A motor shaft for 3,000 rpm, both directions, 0.24 N m at most. Zero is the outer face of the rear bearing.

What sits on it:
- Two bearings, 8 mm bore and 6 mm wide, at 0 to 6 and 77 to 83 mm. Their inner rings are 11.5 mm across; shoulders must stay below that. A washer pushes the rear one forward with 25 N.
- Two ring magnets, 14 mm bore, 18 mm outside, 28 mm long each, from 13.5 to 69.5 mm. They are four-pole, and their flux returns through the shaft. They slide on from the rear.
- A pinion, 6 mm bore with a flat 2.5 mm from the axis, from 85 to 94 mm.

The magnets turn in a 19 mm bore, so the bearing seats must run true to each other. Quantity is 100,000 a year.

Since the magnets' flux returns through the shaft, it must be magnetic: C45, turned from bar. The two bearing seats are ground in one holding, because only 0.5 mm of air surrounds the magnets.

The largest diameter is a collar of 15.5 mm, 2 mm long, at 69.5 mm. Magnets slide on from the rear and stop against it. Their seat is 13.9 mm, which leaves 0.05 mm all round for adhesive.

Necks of 10 mm give each bearing a 1 mm shoulder below its 11.5 mm inner ring. The seats are 8.005 mm, a light press.

At the front the 8 mm seat runs on to 85 mm, where its end face stops the pinion. The pinion's seat is 6.015 mm with a milled flat, so torque does not depend on the press alone. Twisting stress there is about 240 / 42 = 6 MPa for the full round, and little more with the flat.

The part in CadQuery (millimetres):

```python
"""Rotor shaft."""

import cadquery as cq

BEARING_PRESS = 0.005
SLIP = 0.05
ROTOR_BORE = 8
ROTOR_W = 6
ROTOR_JOURNAL = ROTOR_BORE + BEARING_PRESS  # k5, like all journals
WAVE_H = 1
STATOR_AT = 77
STACK = 50
MAGNET_BORE = 14
MAGNET_L = 28
OVERHANG = 5.5
ROTOR_NECK, ROTOR_COLLAR, ROTOR_COLLAR_L, ROTOR_CHAMFER = 10, 15.5, 2, 0.4
REAR_L = 22
FRONT_L = 16
WEB = 2
SUN_W, SUN_BORE, SUN_FLAT, SUN_PRESS = 9, 6, 2.5, 0.015
REAR_AT = STATOR_AT - REAR_L
ROTOR_AT = REAR_AT + WEB + WAVE_H
MAGNET_AT = STATOR_AT - OVERHANG
RING_AT = STATOR_AT + STACK + FRONT_L
FRONT_BEARING_AT = RING_AT - WEB - ROTOR_W
ROTOR_STEPS = [(d, place - ROTOR_AT) for d, place in (  # each diameter, and where it ends
    (ROTOR_JOURNAL, ROTOR_AT + ROTOR_W), (ROTOR_NECK, MAGNET_AT), (MAGNET_BORE - 2 * SLIP, MAGNET_AT + 2 * MAGNET_L),
    (ROTOR_COLLAR, MAGNET_AT + 2 * MAGNET_L + ROTOR_COLLAR_L), (ROTOR_NECK, FRONT_BEARING_AT),
    (ROTOR_JOURNAL, RING_AT), (SUN_BORE + SUN_PRESS, RING_AT + SUN_W))]

start = 0
profile = cq.Workplane("XZ").moveTo(0, start)
for diameter, end in ROTOR_STEPS:
    profile = profile.lineTo(diameter / 2, start).lineTo(diameter / 2, end)
    start = end

shaft = (
    profile.lineTo(0, start).close()
    .revolve(360, (0, 0, 0), (0, 1, 0))
    .faces("<Z or >Z").edges().chamfer(ROTOR_CHAMFER)
)
flat = (
    cq.Workplane("XY", origin=(SUN_FLAT + SUN_BORE / 2, 0, RING_AT - ROTOR_AT))
    .box(SUN_BORE, SUN_BORE, SUN_W, centered=(True, True, False))
)

result = shaft.cut(flat)
```
